- Job: holds a plug-in network card in a server and frames its double jack. 200,000 a year.
- Datum: x inward from the board's front edge, y up from its finger edge, z from its solder side toward the parts.
- Chassis: outer face at x -1.9; y -14.28 to 105.72; z -1.84 to 16.58; metal 0.8 to 0.9 mm. Toe 10.2 wide, 7.3 long. Top flange 11.43 outward, z -5.01 to 14.04, with a 4.42 screw slot 5.08 out, open toward -z.
- Board: 1.57 thick; 3.4 mm holes at (7.4, 11.7) and (4.9, 64.5), reached from the parts' side; 2.67 free underneath.
- Jack: face at x -1.04, 28.2 wide about y 46, roof at z 15.22. Ports and lamps span y 33.1 to 58.9, z 2.2 to 11.9. Its shield's side leg is soldered in a 1.6 mm hole in the board at (8.21, 60).
- Earthing: two roof springs, 0.49 high when free, peak at (1.2, 50.7).
- Load: 100 N outward on the jack.

The chassis fixes the outline, so my choices are how to stiffen the strip and how to hold the board. I use DC01 steel, 0.86 mm, from a progressive die, nickel-plated for a clean earth contact.

Both long edges fold inward. One passes under the board and carries two ears. Each ear has a tapped M3 collar 1 mm high: with the sheet that gives 1.86 mm of thread, where the bare sheet would give under two turns. An M3 x 4 screw then ends 2.43 mm below the board.

The other edge becomes a lip 4.5 mm deep over the jack. It clears the roof by 0.5 mm, and a dimple comes down to 0.25 mm, which presses the roof springs by about 0.24 mm.

The window is 27.4 x 11.2 mm. It frees all openings but is narrower than the jack, so a pulled jack bears on the bracket. Slots 1.2 mm wide at the ends of the folds keep the bends from tearing.

The part in FreeCAD (millimetres):

```python
"""Bracket."""

import math

import FreeCAD as App
import Part
from FreeCAD import Vector

SCREWS = [(7.4, 11.7), (4.9, 64.5)]
SHEET, BEND_R, RELIEF = 0.86, 0.6, 1.2
BRACKET_X, BRACKET_Z, BRACKET_W, BRACKET_L, TOP_Y = -1.04, -1.84, 18.42, 120, 104.86
TOE_W, TOE_L, TOE_HOLE, TOE_HOLE_Y = 10.2, 7.3, 3.6, -2
TOP_L, TOP_W, TOP_STEP, TOP_NECK = 11.43, 19.05, 2.54, 1.2
SLOT_W, SLOT_OUT, NOTCH_W, NOTCH_DEPTH, NOTCH_Z = 4.42, 5.08, 3, 3.4, 4.6
WINDOW_W, WINDOW_H, WINDOW_Z = 27.4, 11.2, 7.4
EAR_W, EAR_END, EAR_R, RAIL_X, LUG_X, LUG_Y, LUG_W = 6.8, 3.8, 2, 2, 4.2, 40.5, 3
THREAD, COLLAR_H = 3, 1
LIP_X, LIP_Y = 2.6, (9.8, 85.3)
DIMPLE_X, DIMPLE_Y, DIMPLE_L, DIMPLE_W, DIMPLE_H = 1.2, 50.7, 2.8, 1.05, 0.25
JACK_Y = 46
X, Y, Z = Vector(1, 0, 0), Vector(0, 1, 0), Vector(0, 0, 1)
LIP_Z = BRACKET_Z + BRACKET_W - SHEET
TOE_Y = TOP_Y + SHEET - BRACKET_L


def bend(centre, start, end, length, radius, thickness):
    """A square bend of sheet about centre, from one direction round to another."""
    outer, diagonal = radius + thickness, math.sqrt(0.5)
    axis = start.cross(end)
    base = centre - axis * (length / 2)
    middle = (start + end) * diagonal
    profile = Part.Wire([
        Part.Arc(base + start * outer, base + middle * outer, base + end * outer).toShape(),
        Part.LineSegment(base + end * outer, base + end * radius).toShape(),
        Part.Arc(base + end * radius, base + middle * radius, base + start * radius).toShape(),
        Part.LineSegment(base + start * radius, base + start * outer).toShape(),
    ])
    return Part.Face(profile).extrude(axis * length)


def slot_wire(centre, along, across, length, width):
    """The outline of a round-ended slot, with its overall length."""
    reach, half, tip = along * ((length - width) / 2), across * (width / 2), along * (length / 2)
    a, b = centre + reach + half, centre + reach - half
    c, d = centre - reach - half, centre - reach + half
    return Part.Wire([
        Part.Arc(a, centre + tip, b).toShape(),
        Part.LineSegment(b, c).toShape(),
        Part.Arc(c, centre - tip, d).toShape(),
        Part.LineSegment(d, a).toShape(),
    ])


def edges_along(shape, axis):
    """The edges of shape that run parallel to axis."""
    return [e for e in shape.Edges if abs(e.tangentAt(e.FirstParameter).dot(axis)) > 0.9999]


z0, z1, middle = BRACKET_Z, BRACKET_Z + BRACKET_W, BRACKET_Z + BRACKET_W / 2
top0, top1 = z1 - TOP_STEP - TOP_W, z1 - TOP_STEP
rail = (SCREWS[0][1] - EAR_W / 2, SCREWS[1][1] + EAR_W / 2)
root, out = BRACKET_X + BEND_R, -BRACKET_X + SHEET  # where the side flanges begin; the outer face, counted outward
shoulder, neck = TOE_Y + TOE_L, TOP_Y - BEND_R - TOP_NECK
taper = (BRACKET_W - TOE_W) / 2

outline = [
    Vector(-out, y, z)
    for z, y in [
        (z0 + taper, TOE_Y), (z1 - taper, TOE_Y), (z1 - taper, shoulder), (z1, shoulder + taper),
        (z1, neck - 2 * TOP_STEP), (top1, neck - TOP_STEP), (top1, TOP_Y - BEND_R),
        (top0, TOP_Y - BEND_R), (top0, neck), (z0, neck + top0 - z0), (z0, shoulder + taper), (z0 + taper, shoulder),
    ]
]
face = Part.Face(Part.makePolygon(outline + outline[:1])).extrude(X * SHEET)
face = face.makeFillet(1, [e for e in edges_along(face, X) if e.CenterOfMass.y < TOP_Y - 1])
for (y0, y1), z, edge in ((rail, BEND_R, z0), (LIP_Y, LIP_Z - BEND_R, z1)):
    depth = abs(edge - z)
    face = face.cut(Part.makeBox(SHEET, y1 - y0, 2 * depth, Vector(-out, y0, edge - depth)))
    for y in (y0 - RELIEF / 2, y1 + RELIEF / 2):
        relief = slot_wire(Vector(-out, y, edge), Z, Y, 2 * depth + 0.2 + RELIEF, RELIEF)
        face = face.cut(Part.Face(relief).extrude(X * SHEET))
toe_hole = Part.makeCylinder(TOE_HOLE / 2, SHEET, Vector(-out, TOE_HOLE_Y, middle), X)
window = Part.makeBox(
    SHEET, WINDOW_W, WINDOW_H, Vector(-out, JACK_Y - WINDOW_W / 2, WINDOW_Z - WINDOW_H / 2)
)
window = window.makeFillet(0.5, edges_along(window, X))
face = face.cut(toe_hole).cut(window)

# top flange, with the slot for the chassis screw
top_bend = bend(Vector(-out - BEND_R, TOP_Y - BEND_R, (top0 + top1) / 2), X, Y, TOP_W, BEND_R, SHEET)
slot = Part.Face(
    slot_wire(Vector(-out - SLOT_OUT, TOP_Y, (top0 + z0) / 2 - 1), Z, X, z0 - top0 + 2 + SLOT_W, SLOT_W)
).extrude(Y * SHEET)
notch = Part.makeBox(
    2 * NOTCH_DEPTH, SHEET, NOTCH_W, Vector(-out - TOP_L - NOTCH_DEPTH, TOP_Y, NOTCH_Z - NOTCH_W / 2)
)
notch = notch.makeFillet(0.6, edges_along(notch, Y))
flange = Part.makeBox(TOP_L - BEND_R, SHEET, TOP_W, Vector(-out - TOP_L, TOP_Y, top0)).cut(slot).cut(notch)
flange = flange.makeFillet(
    0.8, [e for e in edges_along(flange, Y) if e.CenterOfMass.x < -out - TOP_L + 0.01]
)

# rail under the board, with two screw ears and a lug
rail_bend = bend(Vector(root, sum(rail) / 2, BEND_R), -X, -Z, rail[1] - rail[0], BEND_R, SHEET)
ears = Part.makeBox(RAIL_X - root, rail[1] - rail[0], SHEET, Vector(root, rail[0], -SHEET))
for x, y, width in [(LUG_X, LUG_Y, LUG_W)] + [(x + EAR_END, y, EAR_W) for x, y in SCREWS]:
    ears = ears.fuse(Part.makeBox(x - root, width, SHEET, Vector(root, y - width / 2, -SHEET)))
ears = ears.removeSplitter()
# clears the solder of the shield's side leg
ears = ears.makeFillet(EAR_R, [e for e in edges_along(ears, Z) if e.CenterOfMass.x > SCREWS[1][0]])
for x, y in SCREWS:
    base = Vector(x, y, -SHEET - COLLAR_H)
    collar = Part.makeCylinder((THREAD + SHEET) / 2, COLLAR_H, base)
    thread = Part.makeCylinder(THREAD / 2, COLLAR_H + SHEET, base)
    ears = ears.fuse(collar).cut(thread)

# stiffening lip, whose dimple clears the jack's roof and bears on its two leaf springs
lip_bend = bend(Vector(root, sum(LIP_Y) / 2, LIP_Z - BEND_R), -X, Z, LIP_Y[1] - LIP_Y[0], BEND_R, SHEET)
lip = Part.makeBox(LIP_X - root, LIP_Y[1] - LIP_Y[0], SHEET, Vector(root, LIP_Y[0], LIP_Z))
lip = lip.makeFillet(1, [e for e in edges_along(lip, Z) if e.CenterOfMass.x > LIP_X - 0.01])
dimple = Part.makeLoft(
    [
        slot_wire(Vector(DIMPLE_X, DIMPLE_Y, LIP_Z), Y, X, DIMPLE_L + 2 * DIMPLE_H, DIMPLE_W + 2 * DIMPLE_H),
        slot_wire(Vector(DIMPLE_X, DIMPLE_Y, LIP_Z - DIMPLE_H), Y, X, DIMPLE_L, DIMPLE_W),
    ],
    True,
    True,
)
lip = lip.fuse(dimple).cut(dimple.translated(Z * SHEET))

result = face.multiFuse([top_bend, flange, rail_bend, ears, lip_bend, lip]).removeSplitter()
Part.show(result)
```
